- Backbone of a small ducted four-rotor drone; everything hangs from it or sits on it.
- Datum: centre of the rotors, x sideways, y to the tail, mm.
- Motors underneath at (±38.2, ±38.2), each on four M2 screws on a 9 mm circle, with a 2 mm shaft end in the middle. Each lifts 4 N; a crash gives 21 N.
- M2 screws pass through at (±12.3, −63.5), (±25, 0), (±9, 61.4), (±18.4, 0) and (0, ±18.4).
- M2 screws need threads at (±10, −22.2), (±10, −33.4), (±18.4, −5) and (±18.4, 11.5).
- Rising through it: a nose mount up to 19 wide, ahead of y −22.6; a USB shell 8.9 × 3.2 at (0, 12.9); two 2.3 mm leads near y 50; an antenna block 9.2 wide behind y 62.
- The 66 mm air inlet below each motor should stay open.
- 5,000 a year; no carbon sheet available.

The part is flat, light and bent by its motors, so I want a stiff sheet. Without carbon, woven glass epoxy is the choice: it springs back where aluminium would stay bent. It is drilled and routed at 2.5 mm.

Windows beside each motor leave slim arms over the inlets. The narrowest inner arm is 5.5 mm wide, with a section modulus of 5.7 mm³. Carrying the crash load alone on a 25 mm lever, it sees 21 × 25/5.7 = 92 MPa, against about 250 MPa on the bias.

The nose is forked to let the mount through, and the tail is notched for the antenna block. The mount's rear part is 14.6 mm wide with square corners, and with the slot's rear edge close behind it, at y −22.5, the 1.3 mm radii in the slot's rear corners would cut 0.3 mm into them. So the edge lies at y −21.5; that clears the corners by 0.1 mm and leaves 2 mm to the screw hole behind. Slots of 9.8 × 4.2 mm and 6 × 12 mm pass the USB shell and the leads. Two small holes at y 43.3 take a cable tie, so that the plate bears the pull on the leads.

Threads cut in laminate this thin would strip, so steel press nuts with a 3 mm knurl go into 2.9 ±0.05 mm holes. That leaves 0.05 to 0.15 mm of bite.

The model, in FreeCAD:

```python
"""Top plate."""

import math
import FreeCAD as App
import Part
from FreeCAD import Vector

WHEELBASE = 108
ARM = round(WHEELBASE / 2 / math.sqrt(2), 1)
ROTORS = [(ARM, -ARM), (-ARM, -ARM), (-ARM, ARM), (ARM, ARM)]  # front left, front right, rear right, rear left
PLATE_T = 2.5
FRONT_POST, SIDE_POST, REAR_POST = (12.3, -63.5), (25, 0), (9, 61.4)
M2_CLEAR = 2.2
PAD_R, PAD_HOLE_D, MOTOR_PCD = 7.7, 4.6, 9
PAD_IN, PAD_OUT = ARM - PAD_R, ARM + PAD_R
PLATE_EDGE = [(7.4, -21.5, 1.3), (7.4, -36.3, 0.8), (13.3, -36.3, 2), (13.3, -58, 1.5), (8.8, -59, 2.2), (8.8, -67, 3.2), (14.6, -67, 3.2), (18.3, -56.3, 18),
              (31.2, -PAD_OUT, 9), (PAD_OUT, -PAD_OUT, PAD_R), (PAD_OUT, -PAD_IN, PAD_R), (34.7, -PAD_IN, 4), (21, -16.8, 8), (21, -8.8, 2.5), (28.2, -5.3, 2),
              (28.2, 5.3, 2), (21.4, 8.8, 2.5), (21.4, 17.2, 5), (34.7, PAD_IN, 4), (PAD_OUT, PAD_IN, PAD_R), (PAD_OUT, PAD_OUT, PAD_R), (34, PAD_OUT, 6),
              (27, 44.6, 8), (15, 55.5, 20), (10.6, 68.2, 1.2), (6.2, 68.2, 1.2), (5, 61.4, 2)]
FRONT_WINDOW = [(13.8, -17.7, 3), (13.8, -33.5, 3), (16.2, -36, 3), (16.2, -53.3, 1.5), (32.4, -39.7, 4.5), (30, -33.9, 4)]
REAR_WINDOW = [(12.6, 16.3, 5), (31.8, 35.3, 4.5), (21, 45.4, 20), (7.3, 51.6, 3), (4.8, 36, 35)]
PLATE_SLOT, PLATE_SLOT_AT = (4.2, 10.3), (4.3, 1.85)
USB_SLOT, USB_Y = (9.8, 4.2), 12.9
LEAD_SLOT, LEAD_SLOT_Y = (6, 12), 52
NOSE_SCREWS, RAIL_SCREWS = [(10, -22.2), (10, -33.4)], [(18.4, -5), (18.4, 11.5)]
PRESS_NUT_HOLE_D = 2.9
STACK_PITCH = 26
TIE_BAND = (1.8, 0.7)
LEAD_D = 2.3
LEAD_RUN_X = LEAD_D / 2 + 0.1
LEAD_TIE_AT = (LEAD_RUN_X + (LEAD_D + TIE_BAND[1]) / 2, 43.3)  # holes for the leads' cable tie


def both(points):
    """Each point and its twin on the other side of the craft."""
    return [(s * x, *rest) for x, *rest in points for s in (1, -1)]


def whole(half):
    """The corners of a symmetric outline from those of its +x half."""
    return half + [(-x, *rest) for x, *rest in half[::-1] if x]


def rounded(corners):
    """A face through corners (x, y, radius)."""
    arcs = []
    for a, b, c in zip(corners[-1:] + corners[:-1], corners, corners[1:] + corners[:1]):
        p, r = Vector(b[0], b[1], 0), b[2]
        u, v = (Vector(a[0], a[1], 0) - p).normalize(), (Vector(c[0], c[1], 0) - p).normalize()
        half = math.acos(u.dot(v)) / 2
        arcs.append((p + u * (r / math.tan(half)), p + (u + v).normalize() * (r / math.sin(half) - r), p + v * (r / math.tan(half))))
    edges = []
    for arc, after in zip(arcs, arcs[1:] + arcs[:1]):
        edges.append(Part.Arc(*arc).toShape())
        if (after[0] - arc[2]).Length > 1e-6:
            edges.append(Part.LineSegment(arc[2], after[0]).toShape())
    return Part.Face(Part.Wire(edges))


def slot(size, at, r):
    """The corners of a rounded rectangle centred on a point."""
    (w, h), (x, y) = size, at
    return [(x + i * w / 2, y + j * h / 2, r) for i, j in ((-1, -1), (1, -1), (1, 1), (-1, 1))]


def cross(pitch_circle):
    return [(pitch_circle / 2 * math.cos(k * math.pi / 2), pitch_circle / 2 * math.sin(k * math.pi / 2)) for k in range(4)]


MOTOR_SCREWS = [(x + dx, y + dy) for x, y in ROTORS for dx, dy in cross(MOTOR_PCD)]
STACK_SCREWS = cross(STACK_PITCH * math.sqrt(2))

up = Vector(0, 0, PLATE_T)
plate = rounded(whole(PLATE_EDGE)).extrude(up)

openings = []
for s in (1, -1):
    for window in (FRONT_WINDOW, REAR_WINDOW):
        openings.append([(s * x, y, r) for x, y, r in window])
for at in both([PLATE_SLOT_AT]):
    openings.append(slot(PLATE_SLOT, at, 1.7))
openings.append(slot(USB_SLOT, (0, USB_Y), 1.3))
openings.append(slot(LEAD_SLOT, (0, LEAD_SLOT_Y), 2))
cuts = [rounded(corners).extrude(up) for corners in openings]

for places, d in ((MOTOR_SCREWS + STACK_SCREWS + both([FRONT_POST, SIDE_POST, REAR_POST, LEAD_TIE_AT]), M2_CLEAR), (ROTORS, PAD_HOLE_D),
                  (both(NOSE_SCREWS + RAIL_SCREWS), PRESS_NUT_HOLE_D)):
    for x, y in places:
        cuts.append(Part.makeCylinder(d / 2, PLATE_T, Vector(x, y, 0)))

result = plate.cut(cuts).removeSplitter()
Part.show(result)
```
